- Closes an opening in a robot's elbow housing and carries the connections that users plug their tool lines into.
- Datum: the opening's middle.
- Housing: a milled pad of 196 × 150 mm round an opening of 150 × 104 mm, with four M6 threads at ±87 and ±64 mm.
- To be carried: one union for a 10 mm air hose, one 12-contact signal socket and four spare ports. All have M16 bodies with 20 mm hexagons, threads 15 mm long, and nuts 3 mm thick and 19 mm across flats behind.
- Users tighten and tug at these by hand; a spanner must fit.
- Indoor workshop air, in sight on a painted machine.
- 3,000 a year.

A flat plate does this job, so it is laser-cut from 3.04 mm S235 sheet with no bends. With a 3 mm nut that uses up 6 mm of the 15 mm threads, and the plate is stiff enough to tighten fittings against. At 3,000 a year a laser program costs less than a punching tool, and the hole pattern stays easy to change.

The outline follows the 196 × 150 mm pad, with 10 mm corners. Four 6.6 mm holes take the M6 screws.

The six ports share one hole size, 16.2 mm, so any fitting can go in any place. They stand in two rows 42 mm apart, at a pitch of 38 mm. The hexagons are 23 mm over their corners, which leaves 15 mm between neighbours for a spanner. All six lie well inside the opening, so the nuts behind clear its edge. Tumbling takes off the cut edges before painting.

CAD program (build123d, mm):

```python
"""Outlet panel."""

import math
from typing import NamedTuple
from build123d import *

Z = Vector(0, 0, 1)
CENTRE = [(0, 0)]


def grid(across, along):
    return [(u, v) for u in across for v in along]


class Holes(NamedTuple):
    """Holes drilled from a face; with a pitch they are tapped to that depth."""
    name: str
    plane: Plane
    points: list
    d: float
    depth: float
    pitch: float = 0
    through: bool = False
    reamed: bool = False
    point: float = 140


class Seat(NamedTuple):
    """A round milled face or bore: plane is its floor, cored what is open before the cut, spigot what is left standing. A fit has a lead-in."""
    name: str
    plane: Plane
    d: float
    height: float
    cored: float = 0
    fit: bool = False
    points: list = CENTRE
    spigot: float = 0


class Groove(NamedTuple):
    """What a disc cutter takes from plane upward: a circlip groove in a bore, or the back of a flange from its rim in to d."""
    name: str
    plane: Plane
    d: float
    width: float
    depth: float
    rim: float = 0


class Ramp(NamedTuple):
    """The lead-in for a seal's lip, round the end of a shaft that ends on plane."""
    name: str
    plane: Plane
    d: float


class Mark(NamedTuple):
    """A zero mark: a V-groove along the plane's x."""
    name: str
    plane: Plane
    length: float
    depth: float = 1


class Screws(NamedTuple):
    """A set of socket cap screws: plane is the tapped face, and grip what lies between it and the heads."""
    name: str
    plane: Plane
    points: list
    size: int
    length: int
    grip: float
    kind: str = "Screw"

    @property
    def piece(self):
        return f"{self.kind} M{self.size}x{self.length}"

    @property
    def heads(self):
        return self.plane.offset(self.grip)

    @property
    def clear(self):
        return Holes(self.name, self.heads, self.points, CLEARANCE[self.size], self.grip, through=True)

    @property
    def tapped(self):
        return Holes(self.name, self.plane, self.points, self.size, math.ceil(self.length - self.grip + 2 * PITCH[self.size]), PITCH[self.size])

    def tapped_through(self, depth):
        return self.tapped._replace(depth=depth, through=True)

    def spotted(self, height):
        return Seat(self.name, self.heads, SPOT_FACE[self.size], height, points=self.points)

    def on(self, plane):
        """The same set, on a part that is mounted at plane."""
        return self._replace(plane=Plane(plane.location * self.plane.location))


PITCH = {4: 0.7, 5: 0.8, 6: 1, 8: 1.25, 10: 1.5, 12: 1.75, 16: 2, 20: 2.5}
CLEARANCE = {4: 4.5, 5: 5.5, 6: 6.6, 8: 9, 10: 11, 12: 13.5, 16: 17.5, 20: 22}
SPOT_FACE = {6: 12, 8: 15, 10: 18, 12: 20, 16: 28, 20: 40}
LEAD_IN = 0.8
SEAL_LEAD_IN, SEAL_RAMP = 2, 30  # a shaft's end that has to pass a lip: how much smaller it starts, a side, and at what angle
RAMP_LENGTH = SEAL_LEAD_IN / math.tan(math.radians(SEAL_RAMP))
SHEET = 3.04
AIR_UNION = (16, 10)
OUTLET_SIZE = (196, 150)
OUTLET_SCREWS = Screws("outlet screws", Plane.XY, grid((-87, 87), (-64, 64)), 6, 12, SHEET)
TOOL_SOCKET, AIR_OUTLET = (30, 18), (30, -24)
SPARE_PORTS = grid((-8, -46), (TOOL_SOCKET[1], AIR_OUTLET[1]))  # plugged, for the user's own lines


def outline(corners, mode=Mode.ADD):
    """Adds a polygon of corners (u, v) or (u, v, radius) to the open sketch."""
    with BuildSketch() as shape:
        points = [c[:2] for c in corners]
        turning = sum(a[0] * b[1] - a[1] * b[0] for a, b in zip(points, points[1:] + points[:1]))
        Polygon(*(points if turning > 0 else points[::-1]), align=None)
        for corner in corners:
            if len(corner) > 2:
                fillet(shape.vertices().sort_by_distance(corner[:2])[0], corner[2])
    add(shape.sketch, mode=mode)


def sketch(corners=None, discs=()):
    """A polygon joined with discs (middle, diameter)."""
    with BuildSketch() as shape:
        if corners:
            outline(corners)
        for middle, d in discs:
            with Locations(middle):
                Circle(d / 2)
    return shape.sketch


def oblong(size, radius, middle=(0, 0)):
    with BuildSketch() as shape:
        with Locations(middle):
            RectangleRounded(*size, radius)
    return shape.sketch


def slab(shape, plane, depth, taper=0, edge=0, mode=Mode.ADD):
    """Extrudes a sketch from plane, with draft, and rounds its far edge."""
    with BuildPart() as prism:
        extrude(shape, abs(depth), Z, taper=taper)
        if edge:
            fillet(prism.faces().sort_by(Axis.Z)[-1].edges(), edge)
    add(plane * (prism.part if depth > 0 else prism.part.mirror(Plane.XY)), mode=mode)


def turned(profile, plane=Plane.XY, mode=Mode.ADD, arc=360):
    """Revolves corners (radius, height) about the plane's normal."""
    revolve(Plane(plane.origin, plane.x_dir, -plane.y_dir) * sketch(profile), Axis(plane.origin, plane.z_dir), arc, mode=mode)


def tube(bore, d, start, end, plane=Plane.XY, mode=Mode.ADD):
    turned([(bore / 2, start), (d / 2, start), (d / 2, end), (bore / 2, end)], plane, mode)


def tap_drill(holes):
    """The drill that goes before the tap or the reamer."""
    return round(holes.d - holes.pitch + 0.01, 1) if holes.pitch else holes.d - holes.reamed * (0.3 if holes.d <= 13 else 0.5)


def drill_depth(holes):
    """How deep the drill's full diameter goes."""
    return holes.depth + (0.5 if holes.through else 3 * holes.pitch + 2 * holes.reamed)


def machine(cuts):
    """Takes the drilled and milled features off the open part."""
    tools = []
    for cut in cuts:
        with BuildPart() as tool:
            if isinstance(cut, Holes):
                r, deep = tap_drill(cut) / 2, drill_depth(cut)
                opened = [] if r == cut.d / 2 else [(cut.d / 2, -deep)] if cut.through else [(cut.d / 2, -cut.depth), (r, -cut.depth)]
                turned([(0, 0.5), (cut.d / 2, 0.5), *opened, (r, -deep), (0, -deep - r / math.tan(math.radians(cut.point / 2)))])
            elif isinstance(cut, Seat):
                r, top = cut.d / 2, cut.height
                wall = [(r, top - LEAD_IN), (r + LEAD_IN, top)] if cut.fit and not cut.spigot else [(r, top)]
                spigot = [(cut.spigot / 2 - LEAD_IN, top), (cut.spigot / 2, top - LEAD_IN)] if cut.fit and cut.spigot else [(cut.spigot / 2, top)]
                turned([(cut.spigot / 2, 0), (r, 0), *wall, *spigot])
            elif isinstance(cut, Groove):
                tube(*((cut.d, cut.rim + 10) if cut.rim else (0, cut.d)), 0, cut.width)
            elif isinstance(cut, Ramp):
                turned([(cut.d / 2 - SEAL_LEAD_IN, 0), (cut.d / 2 + SEAL_LEAD_IN, -2 * RAMP_LENGTH), (cut.d / 2 + SEAL_LEAD_IN, 0)])
            elif isinstance(cut, Mark):
                slab(sketch([(0, -cut.depth), (cut.depth + 2, 2), (-cut.depth - 2, 2)]), Plane.YZ.offset(-cut.length / 2), cut.length)
            else:
                slab(oblong((cut.length, cut.width), cut.cutter / 2), Plane.XY, cut.height)
        tools += [cut.plane * Pos(*point) * tool.part for point in getattr(cut, "points", CENTRE)]
    if tools:
        add(tools, mode=Mode.SUBTRACT)


shape = oblong(OUTLET_SIZE, 10)
thickness = SHEET
holes = [(OUTLET_SCREWS.points, CLEARANCE[6]), ([TOOL_SOCKET, AIR_OUTLET, *SPARE_PORTS], AIR_UNION[0] + 0.2)]
windows = ()
tapped = ()

with BuildPart() as blank:
    with BuildSketch():
        add(shape)
        for points, d in holes:
            with Locations(*points):
                Circle(d / 2, mode=Mode.SUBTRACT)
        for middle, size in windows:
            add(oblong(size, 2, middle), mode=Mode.SUBTRACT)
    extrude(amount=thickness)
    machine(tapped)

result = blank.part
```
